Each suspension arm of the robot pivots on two of these, one on the outside of each leg. On the upper arms a motor moves through the space between the legs, so nothing may cross it.

Measure from the leg's outer face. Inwards, the leg has a reamed 6 mm hole, 10 deep. Outwards, a flanged plastic bush begins at 1.1 and ends at 9.1; its bore is 6.04, and the middle of the 7 mm seated in the wall is 5.6 from the leg. The arm swings 12 degrees. A wheel knock puts up to 1,600 N across the bush and up to 280 N along the axis, towards the arm.

It must never work loose or need tightening, in water and grit. Sixteen per robot makes 4,800 a year.

Since nothing may cross between the legs, each pivot is a short stud. A screw could slacken, so this one has no thread. Its 6.02 shank presses 10 deep into the 6 mm hole.

A collar, 11 across and 1 thick, seats on the leg. It takes the axial knock, and the bush's flange stands 0.1 in front of it, so the stud can't creep out.

Beyond the collar, a 5.98 journal, 10 long, fills the whole bush. The knock acts 5.6 from the leg, where the shank is bent most: 1,600 x 5.6 / 21.4 mm³ = 419 MPa. Quenched and tempered 42CrMo4 yields above 650, and it turns from bar with no later heat treatment to distort the fits. Nickel plating guards it against water and gives the bush a smooth surface. Chamfered ends start both fits.

The part in build123d (millimetres):

```python
"""Pivot stud."""

from build123d import *

PIVOT_D = 6
STUD_SHANK, STUD_JOURNAL, STUD_COLLAR_D, STUD_COLLAR_T = 10, 10, 11, 1
PIN_D = PIVOT_D - 0.02


def outline(corners):
    """A polygon through corners (x, y), or (x, y, fillet radius)."""
    ahead = sum(a[0] * b[1] - a[1] * b[0] for a, b in zip(corners, [*corners[1:], corners[0]])) > 0
    with BuildSketch() as sketch:
        Polygon(*[c[:2] for c in (corners if ahead else corners[::-1])], align=None)
        for x, y, r in (c for c in corners if len(c) == 3):
            fillet(sketch.vertices().sort_by_distance((x, y, 0))[0], r)
    return sketch.sketch


def stud_profile(way):
    """Outside, from the journal's end (1) or the pressed shank's (-1) to the collar's rim."""
    r, root, length = (PIN_D / 2, STUD_COLLAR_T, STUD_JOURNAL) if way > 0 else (PIVOT_D / 2 + 0.01, 0, STUD_SHANK)
    return [(r - 0.5, root + way * length), (r, root + way * (length - 1)), (r, root), (STUD_COLLAR_D / 2, root)]


profile = [(0, STUD_COLLAR_T + STUD_JOURNAL), *stud_profile(1), *stud_profile(-1)[::-1], (0, -STUD_SHANK)]
at = (0, 0)

with BuildPart() as solid:
    with BuildSketch(Plane.XZ):
        add(outline(profile))
    revolve(axis=Axis.Z)

result = solid.part.translate((*at, 0), transform=True) if any(at) else solid.part
```
